Wheel hub for the main landing gear of a 15 kg unmanned aircraft that uses grass strips. 120 a year.

1. Tyre: foam-filled rubber, 105 mm across and 36 mm wide. Its bead is 48 mm in diameter and 20 mm wide, and must be held sideways on both sides.
2. Bearings: two of type 625 (5 x 16 x 5 mm), their outer faces 14 mm apart, symmetrical about the tyre's middle. The outer rings must not creep.
3. Load: 373 N on the wheel in a hard landing.
4. Speed: about 3,500 rpm at touchdown.
5. A fixed spacer, 8 mm across at its tip, comes in from one side to the inner ring, and a screw head from the other. They clamp the inner rings on a sleeve between them, 8 mm across and 4 mm long, which the hub must clear.
6. Mass counts. Wet grass and petrol must not harm it.

At 3,500 rpm the bearing seats and the tyre's seat must run true to each other, so the hub is turned from 6061-T6 bar, which also stands wet grass.

The tyre sits on 48 mm between two flanges, each 2 mm thick and 2 mm high, which makes the hub 52 mm across and 24 mm wide. The bearings are pressed into seats of 15.99 mm. A 13 mm bore between them leaves two shoulders, so each outer ring has a stop, and a 0.4 mm lead-in starts it straight.

Both faces are dished to 44 mm across, down to the 14 mm core. That gives spacer and screw head their room and leaves a rim nearly 3 mm thick under the edges of the tyre's seat.

Six 8 mm holes on a 29 mm circle lighten the core. They leave 2.5 mm of metal round the bearing seats and 5.5 mm under the tyre.

The part in CadQuery (millimetres):

```python
"""Main hub."""

import cadquery as cq

MAIN_HUB = (52, 24, 44)
HUB_FLANGE, HUB_CORE, HUB_BORE, HUB_HOLES = 2, 14, 13, (6, 8, 29)  # count, diameter and circle of the main hubs' holes
BEARING, BEARING_SEAT = (5, 16, 5), 15.99  # 625


def hub_hollow(width, dish):
    """Shoulder, bearing seat, lead-in and dish of one side, as radius and height."""
    core, seat = HUB_CORE / 2, BEARING_SEAT / 2
    return [(HUB_BORE / 2, core - BEARING[2]), (seat, core - BEARING[2]), (seat, core - 0.4), (seat + 0.4, core), (dish / 2 - 2, core), (dish / 2, width / 2)]


def wheel_hub(d, width, dish):
    """The tyre's bead sits between two flanges, as high as they are thick."""
    rim = width / 2
    half = [*hub_hollow(width, dish), (d / 2, rim), (d / 2, rim - HUB_FLANGE), (d / 2 - HUB_FLANGE, rim - HUB_FLANGE)]
    return (
        cq.Workplane("XZ")
        .polyline([*half, *[(r, -z) for r, z in half[::-1]]])
        .close()
        .revolve(360, (0, 0), (0, 1))
    )


count, d, circle = HUB_HOLES
result = (
    wheel_hub(*MAIN_HUB)
    .faces(">Z")
    .workplane(origin=(0, 0, 0))
    .polarArray(circle / 2, 0, 360, count)
    .hole(d)
)
```
